Needed: a plain bearing for the front joint of a lift arm. It is pressed into the arm's bore, 65 mm in diameter and 48 mm long, with a small lead-in at both faces. A hardened, ground pin of 49.94 mm stands still in it.

The arm swings by about 40° at less than 2° a second, a few dozen times a day, under up to 140 kN. The joint works outdoors in mud and is greased by hand. The grease arrives through a 5 mm passage that opens into the arm's bore at the middle of its length.

After pressing, the pin should have about 0.06 mm of play. Expect the bore to close by 0.08 mm as the bush goes in. The arm's faces rub beside the fork, so nothing may stand out of the bore. 160 a year.

The grease groove and the chamfers leave 43 mm of the length to bear, so the load over the projected area is 140,000 / (50 × 43) = 65 MPa. That is high for a plain bearing, but the motion is slow and rare, and phosphor bronze with grease suits it.

I turn the bush from cast tube, with a wall of 7.5 mm. The outside is 65.09 mm, for a firm press fit. The bore is made 50.08 mm and closes to 50.00 mm, which leaves the 0.06 mm on the pin.

It is 48 mm long, flush with the arm at both faces. The outer edges have a 1 mm lead-in for pressing and the inner edges a 1 mm chamfer for the pin. A single 5 mm hole at mid-length meets the grease passage, so the bush must be turned to match it before pressing.

The load runs along the arm, about a quarter turn from the hole, and a swing of 40° doesn't carry grease that far, so with the hole alone the loaded side would run nearly dry. A ring groove in the bore at mid-length, through the hole, takes the grease round to it. The groove is 3 mm wide and 1.5 mm deep, and leaves 6 mm of wall behind it. It raises the pressure from 61 to 65 MPa, which the bronze still bears at this speed.

The part in CadQuery (millimetres):

```python
"""Bush."""

import cadquery as cq

LEAD_IN = 1
EYE_T = 48
GREASE_WAY = 5
PIN_D = 50
JOURNAL_D = 65
BUSHES = ((JOURNAL_D, 75, 2.5), (PIN_D, 65, 1))  # at the arm's rear joint and at this one: bore, outside, inner chamfer
BUSH_PRESS, BUSH_CLOSE = 0.09, 0.08  # the bore closes by so much as the bush is pressed in
GROOVE = (3, 1.5)  # width and depth; it takes the grease from the hole round to the loaded side

size = BUSHES[1]

d, outside, edge = size
r, bore = (outside + BUSH_PRESS) / 2, (d + BUSH_CLOSE) / 2
wide, deep = GROOVE

part = (
    cq.Workplane("XZ")
    .polyline([
        (bore + edge, 0),
        (r - LEAD_IN, 0),
        (r, LEAD_IN),
        (r, EYE_T - LEAD_IN),
        (r - LEAD_IN, EYE_T),
        (bore + edge, EYE_T),
        (bore, EYE_T - edge),
        (bore, edge),
    ])
    .close()
    .revolve(360, (0, 0, 0), (0, 1, 0))
)

groove = cq.Workplane("XY", origin=(0, 0, (EYE_T - wide) / 2)).circle(bore + deep).extrude(wide)

# through the +y wall only
grease_way = cq.Workplane("XZ", origin=(0, 0, EYE_T / 2)).circle(GREASE_WAY / 2).extrude(-outside)

result = part.cut(groove).cut(grease_way)
```
